Four of these hold the floor plate of a small robot below its deck, so 12,000 are needed a year. Taking the floor plate's upper face as zero, the deck's underside is at 33.5 mm. From below, an M3 screw reaches 5.5 mm into the part. From above comes either a 4.5 mm length of M3 stud or an M3 screw that reaches in 6.2 mm, on the same axis. The lower screws are undone by pupils whenever the robot is opened, while the upper joint must stay tight. The nearest neighbour is a screw head 4 mm from the axis. At worst one pillar carries the robot's whole weight, 5.1 N.

The load is trivial; what counts is a thread that survives repeated opening, and a way to hold the part still. I choose hexagon bar in brass C360, which cuts cleanly at this quantity and gives a spanner its flats without any milling.

At 5 mm across the flats, 1 mm of wall remains outside the M3 thread, and the corners reach 2.9 mm from the axis, inside the 4 mm available. The bar is sawn, then faced to 33.5 mm.

Both ends are alike, so it can't be fitted upside down. Each is drilled 10 mm deep and threaded for 8 mm, enough for the longest screw at 6.2 mm. The two holes leave 13.5 mm solid between them, so a screw from one end can never meet the other.

With the floor plate on, no spanner reaches the flats, and a lower screw being undone drags the pillar round in the direction that loosens it from above. A dry upper thread, tightened no harder than the lower one, could give way first, so I lock it. Before the pillar goes on, the tip of the upper stud or screw, where it stands out below the deck, gets a small drop of medium-strength threadlocker, kept off any plastic. The pillar is then tightened by its flats and left to cure before the floor plate is fitted; the lower thread stays dry. For a repair, a spanner can still undo the upper joint once the floor plate is off.

The part in build123d (millimetres):

```python
"""Body pillar. Threadlocker holds its upper joint; the lower thread stays dry."""

from build123d import *

SHEET = 1.5
DECK_Z = 52
PLATE_Z = 15
PLATE_T = 2
PLATE_TOP = PLATE_Z + PLATE_T
BODY_PILLAR_AF, BODY_PILLAR_THREAD, BODY_PILLAR_DRILLED = 5, 8, 10
BODY_PILLAR_H = DECK_Z - SHEET - PLATE_TOP


def level(z):
    return Plane.XY.offset(z)


with BuildPart() as pillar:
    with BuildSketch():
        RegularPolygon(BODY_PILLAR_AF / 2, 6, major_radius=False)
    extrude(amount=BODY_PILLAR_H)
    for end in (Plane(level(BODY_PILLAR_H).origin), Plane((0, 0, 0), z_dir=(0, 0, -1))):
        with Locations(end):
            Hole(1.25, BODY_PILLAR_DRILLED)
            Hole(1.5, BODY_PILLAR_THREAD)  # M3

result = pillar.part
```
